In a palletizing arm this part passes the level from a rod behind the lower arm to a rod along the forearm. It swings freely on the elbow shaft. Datum: elbow axis at the arm's midplane; x ahead, y outward, z up.

Requirements:
- Elbow shaft of 60 mm with two 32012 tapered bearings (95 outside), back to back, inner faces 8 apart at y 201 and 209; shaft seal 72 x 100 x 10 from y 165.
- Round cover of 130 at y 237, six M6 on a 113 circle.
- Rear rod's pin, 40 mm, at x -400, z 175, standing on y 225 and pointing outward.
- Front rod's pin, 40 mm, at x 268, z 241, standing on y 165 and pointing inward.
- Each rod loads its pin with up to 9 kN, both ways.
- Conduit holder at x -300, z 206, on the inner side: two M6, 44 apart.
- Stay outside y 155, clear of the lower arm.
- Dust and hosing; 200 a year.

The three axes must stay parallel and keep their distances, or the tool tilts. So it is one rigid piece, sand cast in ductile iron, with both bearing seats and both pin holes finished in one holding.

The body is a triangular plate 40 mm thick, with a window that leaves a frame between the three bosses. Draft runs both ways from a parting at mid-thickness.

The hub is 72 mm wide. An 8 mm rib with an 86 mm bore stands between the bearing seats and gives each outer ring a shoulder of about 4.5 mm. The seats are 94.96 mm, a light press on the rings. The seal has its own 100 mm step at the inner face.

The rods pull beside the plate, which tips the pins, so each pin hole is 60 mm deep, one and a half diameters.

CAD program (FreeCAD, mm):

```python
"""Elbow link."""

import math
import FreeCAD as App
import Part
from FreeCAD import Vector

REAR_PIN, FRONT_PIN = (-400, 175), (268, 241)  # short sides of the two levelling parallelograms
DRAFT = 1.5
LEAD_IN = 1
DRILL_POINT = 140
FIXTURE_TAP = 10  # jacking holes, by which the castings are also screwed down for machining
METRIC = {6: (1, 5), 10: (1.5, 8.5)}  # pitch, tapping drill
FOOT_TAP = 6
HOLDER_PITCH = 44
ROD_BEARING = (40, 68, 19)
FORK_BEARING = (60, 95, 23)
LINK_SEAL = (72, 100, 10)
RIB_W = 8
LINK_RIB = 86
RING_PRESS = 0.04  # a housing's bore is so much under its bearing's outer ring
FORK_BORE = FORK_BEARING[1] - RING_PRESS
HOST_T = 60
PIN_PAD = 40
FORK_CAP = (130, 12, (6, 113, 6))
CAP_TAP = 14
FORK_PAD = 70
HOST_IN, HOST_OUT = 165, 165 + HOST_T  # faces on which the pins of the front rod and of the rear rod stand
LINK_Y, LINK_PARTING, LINK_HUB, LINK_BOSSES = (175, 215), 195, 100, (60, 66)
LINK_SIDE = [(0, 0, 92), (*FRONT_PIN, 58), (-20, 250, 0, 1500), (*REAR_PIN, 52)]
LINK_WINDOW = [(20, 70, 0, 40), (200, 215, 0, 12), (-20, 196, 0, 1000), (-320, 180, 0, 10)]
LINK_JACKS, LINK_PAD = [(-230, 80), (170, 100), (-20, 223)], (-300, 206)


def polar(radius, angle, about=(0, 0)):
    return about[0] + radius * math.cos(math.radians(angle)), about[1] + radius * math.sin(math.radians(angle))


def heading(a, b):
    return math.degrees(math.atan2(b[1] - a[1], b[0] - a[0]))


def circle_of(screws):
    """The centres of a bolt circle (count, diameter, ...)."""
    return [polar(screws[1] / 2, 360 * k / screws[0]) for k in range(screws[0])]


LINK_RIB_AT = HOST_IN + LINK_SEAL[2] + 3 + FORK_BEARING[2]
LINK_STACK = LINK_RIB_AT + RIB_W + FORK_BEARING[2]
LINK_BACK = LINK_STACK + 5
LINK_BORES = [(FORK_BORE, LINK_BACK - LINK_RIB_AT - RIB_W), (LINK_RIB, LINK_BACK - LINK_RIB_AT),
              (FORK_BORE, LINK_BACK - HOST_IN - LINK_SEAL[2]), (LINK_SEAL[1], LINK_BACK - HOST_IN)]


def normals_of(wheels):
    return [heading(a, b) - math.degrees(math.acos((a[2] - b[2]) / math.dist(a[:2], b[:2]))) for a, b in zip(wheels, [*wheels[1:], wheels[0]])]


def grown(wheels, by=0):
    """The circles of an outline, offset outward; a corner (x, y, 0, fillet) becomes the circle of its fillet."""
    if all(len(w) == 3 for w in wheels):
        return [(x, y, r + by) for x, y, r in wheels]
    normals, circles = normals_of(wheels), []
    for k, wheel in enumerate(wheels):
        turn = (normals[k] - normals[k - 1] + 180) % 360 - 180
        r = math.copysign(wheel[-1], turn)
        circles.append((*polar(-r / math.cos(math.radians(turn / 2)), normals[k - 1] + turn / 2, wheel), r) if len(wheel) > 3 else wheel)
    return grown(circles, by)


def belt(wheels, level):
    """The outline, at y = level, that a belt takes round circles (x, z, r) and filleted corners; a negative r presses in from outside."""
    def point(radius, angle, about):
        x, z = polar(radius, angle, about)
        return Vector(x, level, z)

    wheels = grown(wheels)
    normals = normals_of(wheels)
    edges = []
    for k, wheel in enumerate(wheels):
        r = wheel[2]
        come, go, after = normals[k - 1], normals[k], wheels[(k + 1) % len(wheels)]
        sweep = (go - come) % 360 if r > 0 else -((come - go) % 360)
        edges.append(Part.Arc(*(point(r, a, wheel) for a in (come, come + sweep / 2, go))).toShape())
        edges.append(Part.LineSegment(point(r, go, wheel), point(after[2], go, after)).toShape())
    return Part.Wire(edges)


def side_mound(wheels, start, end, edge=0):
    """A drafted body on an outline in XZ, rising from y = start to y = end, with its top edge rounded."""
    height = abs(end - start)
    lean = height * math.tan(math.radians(DRAFT))
    if len(wheels) == 1:
        x, z, r = wheels[0]
        body = Part.makeCone(r, r - lean, height, Vector(x, start, z), Vector(0, math.copysign(1, end - start), 0))
    else:
        body = Part.makeLoft([belt(wheels, start), belt(grown(wheels, -lean), end)], True, True)
    if edge:
        top = [e for e in body.Edges if all(abs(v.Y - end) < 1e-4 for v in e.Vertexes)]
        body = body.makeFillet(edge, top)
    return body


def slab(wheels, y0, y1, edge=0, parting=0):
    """A cast body on an outline in XZ, drafted both ways from its parting."""
    front, rear = [side_mound(wheels, parting, y, min(edge, abs(y - parting) / 1.5)) for y in (y0, y1)]
    return front.fuse(rear).removeSplitter()


def window(wheels, y0, y1, parting=0):
    """A cast opening, narrowest at the parting."""
    lean = math.tan(math.radians(DRAFT))
    front, rear = [side_mound(grown(wheels, abs(y - parting) * lean), y, parting) for y in (y0, y1)]
    return front.fuse(rear).removeSplitter()


def spun(points):
    """A body of revolution about Z through (diameter, z) points."""
    corners = [Vector(d / 2, 0, z) for d, z in points]
    section = Part.Face(Part.makePolygon([*corners, corners[0]]))
    return section.revolve(Vector(0, 0, 0), Vector(0, 0, 1), 360)


def seat(*steps):
    """A machined bore going down from z = 0 in steps (diameter, depth), with lead-ins at both ends."""
    points, top = [(0, 1), (steps[0][0] + 2 * LEAD_IN, 1)], 0
    for k, (d, depth) in enumerate(steps):
        points += [(d + 2 * LEAD_IN, 0), (d, -LEAD_IN)] if k == 0 else [(d, -top)]
        points += [(d, -depth)]
        top = depth
    points[-1:] = [(d, LEAD_IN - depth), (d + 2 * LEAD_IN, -depth)]
    return spun([*points, (0, -depth)])


def tapped(size, depth):
    """A blind tapped hole going down from z = 0, drilled three pitches deeper."""
    pitch, drill = METRIC[size]
    floor = depth + 3 * pitch
    tip = floor + drill / 2 / math.tan(math.radians(DRILL_POINT / 2))
    return spun([(0, 2), (size, 2), (size, -depth), (drill, -depth), (drill, -floor), (0, -tip)])


def plain_hole(d, depth):
    """A drilled hole going down from z = 0."""
    return Part.makeCylinder(d / 2, depth + 2, Vector(0, 0, -depth))


def facing(point, y, way):
    """The place on a link's side at (x, z) whose own Z points outward, toward way * Y."""
    return App.Placement(Vector(point[0], y, point[1]), App.Rotation(Vector(1, 0, 0), -90 * way))


def placed(places, tool):
    """Copies of a tool body, one at each place."""
    return [tool.transformed(place.toMatrix()) for place in places]


def holder_holes(point):
    return [(point[0] - HOLDER_PITCH / 2, point[1]), (point[0] + HOLDER_PITCH / 2, point[1])]


def elbow_link_body():
    body = slab(LINK_SIDE, *LINK_Y, 10, LINK_PARTING)
    body = body.cut(window(LINK_WINDOW, LINK_Y[0] - 2, LINK_Y[1] + 2, LINK_PARTING))
    pieces = [slab([(0, 0, LINK_HUB)], HOST_IN + 4, LINK_BACK - 4, 9, LINK_PARTING),
              slab([(0, 0, FORK_PAD)], HOST_IN, LINK_BACK, parting=LINK_PARTING)]
    for pin, radius in zip((REAR_PIN, FRONT_PIN), LINK_BOSSES):
        pieces.append(slab([(*pin, radius)], HOST_IN + 3, HOST_OUT - 3, 6, LINK_PARTING))
        pieces.append(slab([(*pin, PIN_PAD)], HOST_IN, HOST_OUT, parting=LINK_PARTING))
    for piece in pieces:
        body = body.fuse(piece).removeSplitter()
    return body


tools = placed([facing((0, 0), LINK_BACK, 1)], seat(*LINK_BORES))
tools += placed([facing(p, LINK_Y[0], -1) for p in holder_holes(LINK_PAD)], tapped(FOOT_TAP, CAP_TAP))
tools += placed([facing(p, LINK_BACK, 1) for p in circle_of(FORK_CAP[2])], tapped(FORK_CAP[2][2], CAP_TAP))
tools += placed([facing(pin, HOST_OUT, 1) for pin in (REAR_PIN, FRONT_PIN)], seat((ROD_BEARING[0], HOST_T)))
tools += placed([facing(p, LINK_Y[1], 1) for p in LINK_JACKS], plain_hole(METRIC[FIXTURE_TAP][1], LINK_Y[1] - LINK_Y[0]))

part = elbow_link_body()
for tool in tools:
    part = part.cut(tool)

result = part.removeSplitter()
Part.show(result)
```
